In a 16 A wire clamp, a screw pushes on a fixed brass tongue and so draws a threaded cage toward its head. All distances are from the tongue's front face, along the screw's axis.

- The cage has an M2.5 x 0.45 thread over 2.7 mm. It starts against the tongue and moves 2.8 mm.
- A plastic wall 8.3 mm away has a driver hole of 4.1 mm. The screw must not fall out through it.
- The pocket round the head measures 6.7 x 5.3 mm.
- Installers apply 0.4 N m, with a size 1 cross driver (ISO 4757) or a 0.6 x 3.5 mm blade. The clamping force is about 1,070 N.
- Indoor air, -10 to +50 °C.
- 600,000 a year.

At 600,000 a year the screw is cold headed from 23MnB4 wire, thread rolled, hardened and zinc plated.

The length follows from the cage: 2.7 mm of thread plus 2.8 mm of travel needs 5.5 mm of thread. A neck 0.5 mm long and 2.2 mm across gives the rolling dies their run-out, so the shank is 6 mm long. A 2 mm head makes 8 mm in all and leaves 0.3 mm of float before the wall.

The head is 5 mm across: larger than the 4.1 mm hole, so it stays captive, and inside the 5.3 mm pocket. Its cross recess is 1.5 mm deep, with a cone for the driver's core, and a slot 0.7 x 0.8 mm deep runs right across for the blade.

Torsion at the 1.95 mm thread root is 16 x 400 / (3.14 x 1.95³) = 275 MPa, and compression 360 MPa; hardened steel bears both. The tip is flat where it bears on the brass.

The model, in build123d:

```python
"""Terminal screw. M2.5 with a cross and slot head, the tip on z = 0. The cross has a cone for the driver's core; its wings don't taper"""

from build123d import *

THREAD, PITCH, SHANK_L, NECK_L = 2.5, 0.45, 6, 0.5
NECK_D = THREAD - 0.65 * PITCH
HEAD_D = 5
HEAD_H = 2
HEAD_R = 0.5
CROSS_L, CROSS_W, CROSS_DEEP, SLOT_DEEP = 3, 0.7, 1.5, 0.8      # for a size 1 cross driver (ISO 4757) or a 0.6 x 3.5 blade
CONE_TOP, CONE_FOOT = 2.2, 1.3


def box(x, y, z, mode=Mode.ADD):
    """A block between two values of each coordinate."""
    with Locations((sum(x) / 2, sum(y) / 2, sum(z) / 2)):
        Box(*(abs(b - a) for a, b in (x, y, z)), mode=mode)


top = SHANK_L + HEAD_H
with BuildPart() as screw:
    with BuildSketch(Plane.XZ) as half:
        Polygon((0, 0), (THREAD / 2, 0), (THREAD / 2, SHANK_L - NECK_L), (NECK_D / 2, SHANK_L - NECK_L), (NECK_D / 2, SHANK_L),
                (HEAD_D / 2, SHANK_L), (HEAD_D / 2, top), (CONE_TOP / 2, top), (CONE_FOOT / 2, top - CROSS_DEEP), (0, top - CROSS_DEEP), align=None)
        fillet(half.vertices().group_by(Axis.X)[-1].sort_by(Axis.Y)[-1], HEAD_R)
    revolve()
    with BuildSketch(Plane.XY.offset(top)):
        Rectangle(CROSS_L, CROSS_W)
        Rectangle(CROSS_W, CROSS_L)
    extrude(amount=-CROSS_DEEP, mode=Mode.SUBTRACT)
    box((-HEAD_D, HEAD_D), (-CROSS_W / 2, CROSS_W / 2), (top - SLOT_DEEP, top), Mode.SUBTRACT)

result = screw.part
```
